This housing joins a robot's elbow to the plate that carries its three wrist motors, and holds the first gears of one of them in grease.

Datum: the forearm's axis and the elbow's flat rear face; (y, z) in mm, z up.
- Elbow: 70 H7 bore on the axis; M8 threads at (68, 32), (68, -12), (-64, 42), (-64, -30). A 44 mm shaft passes through.
- Motor plate, 62 mm behind: M6 screws at (-182, 62), (-160, -46), (0, 63), (0, -47), (60, 63), (52, -47); 6 mm pins at (-190, -46), (95, 54).
- Gears, 37 to 54 mm behind: 61.5 mm across on the axis, 106.5 at (-80.8, 6.1), 58.5 at (-160, 12).
- The middle gear's pin has a 24 mm spigot, a shoulder 28 mm behind the face and an M8 screw. It takes 580 N.
- The motors weigh 5.5 kg each.
- A lug sweeps past where y > 68 and z < -43.
- Grease must go in and out.
- 600 a year; light, since the arm carries it.

The arm has to lift this part, so it is A356 aluminium, about a third of iron's weight. At 600 a year a sand mould with one core suits it, and a die would not pay.

A 5 mm spigot centres it in the elbow's bore. The floor is 14 mm thick and carries the four M8 screws in shallow spot faces. The cored room follows the gears. Its wall is thinnest, just under 7 mm, below the large middle gear. The two M12 grease plugs sit away from that bulge, where the wall is 18 mm or more.

Under the gear on the axis the room has a bulge of its own. A straight wall would pass 0.3 mm below the teeth, which is less than sand casting can hold, so they might strike it. The room is therefore opened there to at least 34 mm from the axis, from the mouth to 4 mm above the floor. That leaves 4 mm below the teeth.

The middle gear's pin stands on a boss 14 mm high, in a 24 mm seat 6 mm deep. The screw hole below it stays blind, so grease can't escape to the front.

One lower corner is cut away for the passing lug. The joint face, its six threads and its two reamed pin holes are machined from the open side, together with the pin's seat, so the gear centres agree with the plate.

The model, in CadQuery:

```python
"""Gearcase. x runs backward along the forearm's axis, toward the motor plate; the elbow's rear face lies at x = -58."""

import math
import cadquery as cq

X, Y, Z = cq.Vector(1, 0, 0), cq.Vector(0, 1, 0), cq.Vector(0, 0, 1)


def facing(way, x=0, y=0, z=0):
    """The plane at a point that looks that way; its x is the link's x, or its y on a plane that looks along x."""
    return cq.Plane((x, y, z), Y if abs(way.x) > 1e-6 else X, way)


def polar(r, angle):
    return r * math.cos(math.radians(angle)), r * math.sin(math.radians(angle))


def pitch_r(teeth):
    return MODULE * teeth / 2


def tip_r(teeth):
    return pitch_r(teeth) + MODULE


ELBOW_OFFSET = 190
DRAFT, LEAST_DRAFT = 1.5, 1.2
STOCK = 3  # on the machined faces of castings
LEAD_IN = 0.5
SLIP = 0.02
PITCH = {6: 1, 8: 1.25}
CLEAR = {8: 9}
DRILL_POINT = 140
PLUG_THREAD = (12, 1.5)  # DIN 906 and DIN 908
MODULE = 1.5
MOTOR_PINION, IDLER, SHAFT_GEAR = 37, 69, 39  # teeth

BARREL_R = 110
BARREL_REAR = -58
GEARCASE_PILOT = 70
HEAD_LUG_R = 147
CHANNEL_Y = 65
GEARCASE_Y, GEARCASE_Z, GEARCASE_REAR, GEARCASE_WALL = (-214, 112), (-58, 72), 4, 14
GEARCASE_BOSSES = [(-186, 42), (-186, 6), (-186, -30)]
MOTOR_ROW = 12  # the wrist motors' height over the forearm's axis
IDLER_CENTRES = pitch_r(SHAFT_GEAR) + pitch_r(IDLER)
ROLL_CENTRES = IDLER_CENTRES + pitch_r(IDLER) + pitch_r(MOTOR_PINION)
ROLL_MOTOR_WAY = 180 - math.degrees(math.asin(MOTOR_ROW / ROLL_CENTRES))
IDLER_AT = polar(IDLER_CENTRES, ROLL_MOTOR_WAY)
GEARCASE_POINTS = [(68, 32), (68, -12), (-64, 42), (-64, -30)]
PLATE_POINTS = [(-182, 62), (-160, -46), (0, 63), (0, -47), (60, 63), (52, -47)]
PLATE_DOWELS, DOWEL = [(-190, -46), (95, 54)], (6, 18)
GEARCASE_FLOOR = BARREL_REAR + GEARCASE_WALL
MOUTH = GEARCASE_REAR + STOCK


def oblong(x0, x1, y0, y1, radius, x):
    """A workplane at x that looks forward, with a round-cornered rectangle on it."""
    plane = facing(-X, x, (x0 + x1) / 2, (y0 + y1) / 2)
    sketch = cq.Sketch().rect(x1 - x0, y1 - y0).vertices().fillet(radius)
    return cq.Workplane(plane).placeSketch(sketch)


def turned(profile, plane, points=((0, 0),)):
    """The solids of a profile (radius, height) about a plane's normal, at points on the plane."""
    solid = cq.Workplane("XZ").polyline(profile).close().revolve(360, (0, 0, 0), (0, 1, 0)).val()
    return cq.Workplane(plane).pushPoints(points).eachpoint(lambda loc: solid.moved(loc), True)


def drilled(plane, points, d, depth, drill, deep, head=None):
    """Blind holes down from a plane, with the drill's run-out below; head: a counterbore (across, deep)."""
    r, mouth = d / 2, [(d / 2, 1)]
    if head:
        mouth = [(head[0] / 2, 1), (head[0] / 2, -head[1]), (r, -head[1])]
    point = drill / 2 / math.tan(math.radians(DRILL_POINT / 2))
    profile = [(0, 1), *mouth, (r, -depth), (drill / 2, -depth), (drill / 2, -deep), (0, -deep - point)]
    return turned(profile, plane, points)


def tapped(plane, points, d, pitch, depth, head=None):
    return drilled(plane, points, d, depth, round(d - pitch + 0.01, 1), depth + 3 * pitch, head)


def gearcase_skin():
    skin = (
        oblong(*GEARCASE_Y, *GEARCASE_Z, 22, MOUTH)
        .extrude(MOUTH - BARREL_REAR + 2, taper=DRAFT)
        .edges("<X")
        .fillet(8)
    )
    # what the channel of the upper arm's lug takes from the gearcase
    skin = skin.cut(
        oblong(CHANNEL_Y, 150, -90, HEAD_LUG_R + 3.5 - ELBOW_OFFSET, 3, MOUTH + 1).extrude(95, taper=-LEAST_DRAFT)
    )
    pilot = [(0, 0), (GEARCASE_PILOT / 2 + 4, 0), (GEARCASE_PILOT / 2 + STOCK, 5 + STOCK), (0, 5 + STOCK)]
    skin = skin.union(turned(pilot, facing(-X, BARREL_REAR)))
    for y, z in GEARCASE_BOSSES:
        boss = turned([(0, 0), (12, 0), (10, 9), (0, 9)], facing(-X, BARREL_REAR, y, z))
        skin = skin.union(boss.edges("<X").fillet(3))
    return skin


def gearcase_room():
    """The gears' room, round the idler's boss"""
    deep = MOUTH - GEARCASE_FLOOR
    idler = [(0, 0), (tip_r(IDLER) + 4, 0), (tip_r(IDLER) + 2, -deep), (0, -deep)]
    room = (
        cq.Workplane(facing(-X, MOUTH, (-160 + 56) / 2, 10))
        .slot2D(56 + 160 + 2 * 42, 2 * 42)
        .extrude(deep, taper=2)
        .union(turned(idler, facing(X, MOUTH, *IDLER_AT)))
        .cut(turned([(0, -1), (20, -1), (18, 14), (0, 14)], facing(X, GEARCASE_FLOOR, *IDLER_AT)))
        .edges("<X")
        .fillet(3)
    )
    # a bulge under the gear on the axis, whose teeth would all but touch the straight wall; it ends above the floor's round
    bulge = turned(
        [(0, 0), (tip_r(SHAFT_GEAR) + 5, 0), (tip_r(SHAFT_GEAR) + 3.5, 4 - deep), (0, 4 - deep)], facing(X, MOUTH)
    )
    return room.union(bulge.edges("<X").fillet(2))


part = gearcase_skin().cut(gearcase_room())

# front face, round the pilot
part = part.cut(
    cq.Workplane(facing(-X, BARREL_REAR)).circle(BARREL_R + 4).circle(GEARCASE_PILOT / 2 - SLIP).extrude(9)
)
# pilot end
part = part.cut(cq.Workplane(facing(-X, BARREL_REAR - 5)).circle(GEARCASE_PILOT / 2 + 5).extrude(STOCK + 1))
# shaft hole
part = part.cut(cq.Workplane(facing(-X, BARREL_REAR - 5 + 24)).circle(56 / 2).extrude(24 + 1))
# joint face
part = part.cut(
    cq.Workplane(facing(X, GEARCASE_REAR, sum(GEARCASE_Y) / 2, sum(GEARCASE_Z) / 2)).rect(345, 150).extrude(7)
)
# idler seat
seat = [(0, 1), (12 + LEAD_IN, 1), (12 + LEAD_IN, 0), (12, -LEAD_IN), (12, -6), (0, -6)]
part = part.cut(turned(seat, facing(X, GEARCASE_FLOOR + 14, *IDLER_AT)))
# screws
part = (
    part.copyWorkplane(cq.Workplane(facing(X, GEARCASE_FLOOR)))
    .pushPoints(GEARCASE_POINTS)
    .cboreHole(CLEAR[8], 17, 2)
)
# idler screw
part = part.cut(tapped(facing(X, GEARCASE_FLOOR + 8, *IDLER_AT), [(0, 0)], 8, PITCH[8], 15))
# plate screws
part = part.cut(tapped(facing(X, GEARCASE_REAR), PLATE_POINTS, 6, PITCH[6], 16))
# dowels
part = part.cut(
    drilled(facing(X, GEARCASE_REAR), PLATE_DOWELS, DOWEL[0], DOWEL[1] / 2, DOWEL[0] - 0.2, DOWEL[1] / 2 + 1)
)
# grease hole
part = part.cut(tapped(facing(Z, -22, -150, GEARCASE_Z[1]), [(0, 0)], *PLUG_THREAD, 26, (24, 2)))
# drain
part = part.cut(tapped(facing(-Z, -22, -30, GEARCASE_Z[0] + 1), [(0, 0)], *PLUG_THREAD, 32))

result = part
```
